Each mounting lug of the servo holds a rubber grommet, and the owner's 2 mm screw goes through it into the boat's tray. People overtighten, so we need a liner that lets the screw pull up hard without crushing the rubber.

Datum is the top of the grommet. It is 4.7 mm high and 6.5 mm across its lips, with a 2.7 mm bore that can be stretched by about 0.4. The rubber should be squeezed by roughly half a millimetre in all when the screw is tight, no more. The liner must stay in the grommet during shipping and must not cut it. Wet decks, fresh and salt water. Four to a servo, so 80,000 a year.

A flanged tube does this: the screw's head bears on the flange, the tube's end meets the tray, and the load then bypasses the rubber. Brass C260 stands the wet and draws well. At 80,000 a year it is blanked from 0.4 mm strip, drawn to a flanged cup in stages, and the bottom cut off.

The tube is 3.1 mm outside, which stretches the 2.7 mm bore by 0.4 and so holds itself in. That leaves a 2.3 mm hole for the 2 mm screw. It is 4.2 mm long below the flange, so the 4.7 mm grommet is squeezed by 0.5 mm before metal meets the tray.

The flange is rolled over to 5.3 mm across, inside the grommet's 6.5 mm lip. The roll gives the rubber a smooth curve where the tube enters. Its trimmed edge presses on the rubber, so the eyelets are tumbled to blunt it. Tumbling would not save a wider roll: with an inner radius of 0.55 mm, the trim at 5.3 mm would run out along the inside of the roll, and the rim would thin from 0.4 mm to a feather edge that cuts the grommet. So the inner radius is 0.35 mm. The rim is then 3.1 + 2 x (2 x 0.35 + 0.4) = 5.3 mm across, and the full 0.4 mm strip ends square on the rubber.

The part in CadQuery (millimetres):

```python
"""Eyelet, flange up. Origin on the axis where the rolled flange begins, 0.3 below the top of the free grommet as shipped."""

import cadquery as cq

EYELET_D = 3.1
EYELET_RIM_D = 5.3
EYELET_T = 0.4
EYELET_ROLL = (EYELET_RIM_D - EYELET_D - 2 * EYELET_T) / 4  # inner radius, 0.35: the full strip ends square at the rim
EYELET_L = 4.2

eyelet = (
    cq.Workplane("XZ")
    .moveTo(EYELET_D / 2 - EYELET_T, -EYELET_L)
    .lineTo(EYELET_D / 2, -EYELET_L)
    .lineTo(EYELET_D / 2, 0)
    .threePointArc((EYELET_D / 2 + EYELET_ROLL, EYELET_ROLL), (EYELET_RIM_D / 2 - EYELET_T, 0))
    .lineTo(EYELET_RIM_D / 2, 0)
    .threePointArc((EYELET_D / 2 + EYELET_ROLL, EYELET_ROLL + EYELET_T), (EYELET_D / 2 - EYELET_T, 0))
    .close()
    .revolve(360, (0, 0), (0, 1))
)

result = eyelet
```
